This wheel turns a timer's dial once a day and lets a hand turn the dial ahead. Needed: 200,000 a year. Heights are from the floor of the dial well.

- Fixed post, 8.0 mm across, slightly tapered (0.6 degrees a side).
- Driving pinion: 12 teeth, module 0.4, profile shift +0.5, 12.4 mm from the post's axis, teeth up to height 2.6.
- Required ratio: 50 to 12.
- Dial: underside at 3.1, bore 10.8 mm with its hub's lower face at 5.5, top at 8.1. Inside is a ratchet of 96 teeth, radius 13.9 to 14.4, from 3.1 to 6.6, with steep faces to be pushed clockwise. Peg heads hang down to 5.7.
- A switch lever moves outside radius 11, up to height 2.6.
- Torque to the dial: 0.06 N m.

Gear, bearing and ratchet springs are one acetal moulding.

The gear has 50 teeth with a shift of -0.5, which cancels the pinion's and keeps the centre distance at 12.4 mm. It is 2.8 mm thick. At 0.06 N m the teeth carry 60/10 = 6 N. The bore has 0.08 mm of play and the post's taper. A 10.6 mm sleeve above carries the dial.

Three pawls sit above the lever's space, between 3.1 and 5.4. Each is a curved arm 1.6 mm thick with about 11 mm of free length. To click past a tooth it bends 0.5 mm, a strain of 3 x 1.6 x 0.5 / (2 x 11²) = 1%. Being 120 degrees apart on 96 teeth, all three engage at once and push with about 1.4 N each.

The drive is one-way. Turned backward by hand, the pawls lock and load the gears, which the dial's marking has to warn against.

CAD program (FreeCAD, mm):

```python
"""Drive wheel, about the post's axis, z up toward the dial.

z = 0 lies 6.3 mm above the floor of the dial well; the CARRIER sizes are the dial's.
"""

import FreeCAD as App
import Part
from FreeCAD import Vector
from math import acos, cos, degrees, pi, radians, sin, tan

RIB_DRAFT = 0.6
PIT_FLOOR = -6.3
POST_D = 8
CARRIER_TOP = 1.8
CARRIER_UNDER = -3.2
RATCHET_TEETH, RATCHET_TIP, RATCHET_ROOT = 96, 13.9, 14.4
PAWLS, PAWL_R, PAWL_THICK, PAWL_ARC, PAWL_TOP, SLEEVE_D = 3, 12.8, 1.6, 56, -0.9, 10.6
DRIVE_UNDER, DRIVE_TOP = PIT_FLOOR + 0.1, CARRIER_UNDER - 0.2
MODULE, SHIFT, BACKLASH, PRESSURE_ANGLE = 0.4, 0.5, 0.08, 20
DRIVE_TEETH = 50
RUNNING_PLAY = 0.08


def polar(r, angle):
    return Vector(r * cos(radians(angle)), r * sin(radians(angle)), 0)


def prism(wire, z0, z1):
    """Solid between two heights, from a closed outline drawn at z = 0."""
    face = Part.Face(wire)
    face.translate(Vector(0, 0, z0))
    return face.extrude(Vector(0, 0, z1 - z0))


def post(d, z0, z1, draft=0):
    """Round boss or cored hole, d across at z0."""
    height = z1 - z0
    if draft:
        return Part.makeCone(d / 2, d / 2 - height * tan(radians(draft)), height, Vector(0, 0, z0))
    return Part.makeCylinder(d / 2, height, Vector(0, 0, z0))


def spur(teeth, shift, angle=90):
    """Involute teeth; a pinion has a tooth at that angle, a wheel a gap. Pinion tips are cut back."""
    pitch = MODULE * teeth / 2
    base, root, tip = pitch * cos(radians(PRESSURE_ANGLE)), pitch + MODULE * (shift - 1.25), pitch + MODULE * min(1 + shift, 1.3)
    middle = (base + tip) / 2

    def involute(r):
        return tan(acos(base / r)) - acos(base / r)

    def flank(r, side, k):
        thick = MODULE * (pi / 2 + 2 * shift * tan(radians(PRESSURE_ANGLE))) - BACKLASH / 2
        centre = angle + (k + (shift < 0) / 2) * 360 / teeth
        return polar(r, centre + side * degrees(thick / 2 / pitch + involute(pitch) - involute(max(r, base))))

    edges = []
    for k in range(teeth):
        edges += [
            Part.LineSegment(flank(root, 1, k - 1), flank(root, -1, k)).toShape(),
            Part.LineSegment(flank(root, -1, k), flank(base, -1, k)).toShape(),
            Part.Arc(flank(base, -1, k), flank(middle, -1, k), flank(tip, -1, k)).toShape(),
            Part.LineSegment(flank(tip, -1, k), flank(tip, 1, k)).toShape(),
            Part.Arc(flank(tip, 1, k), flank(middle, 1, k), flank(base, 1, k)).toShape(),
            Part.LineSegment(flank(base, 1, k), flank(root, 1, k)).toShape(),
        ]
    return Part.Wire(edges)


tooth = 360 / RATCHET_TEETH
wheel = prism(spur(DRIVE_TEETH, -SHIFT, 180), DRIVE_UNDER, DRIVE_TOP)
wheel = wheel.fuse(post(SLEEVE_D + 2.4, DRIVE_TOP, PAWL_TOP))
wheel = wheel.fuse(post(SLEEVE_D, PAWL_TOP, CARRIER_TOP - 0.1))

spoke = Part.makeBox(PAWL_R + 0.8, 2, PAWL_TOP - DRIVE_TOP, Vector(0, -1, DRIVE_TOP))

# sprung pawls push the dial clockwise, and click when a hand turns it on ahead; backward they lock on the gears
inner, outer = PAWL_R - PAWL_THICK / 2, PAWL_R + PAWL_THICK / 2
start, middle, end = 0.2, 0.2 + PAWL_ARC / 2, 0.2 + PAWL_ARC
arm = Part.Wire([
    Part.LineSegment(polar(inner, start), polar(outer, start)).toShape(),
    Part.Arc(polar(outer, start), polar(outer, middle), polar(outer, end)).toShape(),
    Part.LineSegment(polar(outer, end), polar(inner, end)).toShape(),
    Part.Arc(polar(inner, end), polar(inner, middle), polar(inner, start)).toShape(),
])
nose = Part.makePolygon([
    polar(PAWL_R, 0.2),
    polar(RATCHET_ROOT, 0.2),
    polar(RATCHET_TIP, tooth),
    polar(PAWL_R, 2 * tooth),
    polar(PAWL_R, 0.2),
])
pawl = prism(arm, CARRIER_UNDER, PAWL_TOP).fuse(prism(nose, CARRIER_UNDER, PAWL_TOP)).removeSplitter()

for k in range(PAWLS):
    turn = k * 360 / PAWLS
    wheel = wheel.fuse(spoke.rotated(Vector(0, 0, 0), Vector(0, 0, 1), PAWL_ARC + turn))
    wheel = wheel.fuse(pawl.rotated(Vector(0, 0, 0), Vector(0, 0, 1), turn))

wheel = wheel.cut(post(POST_D + RUNNING_PLAY, DRIVE_UNDER, CARRIER_TOP, RIB_DRAFT))

result = wheel.removeSplitter()
Part.show(result)
```
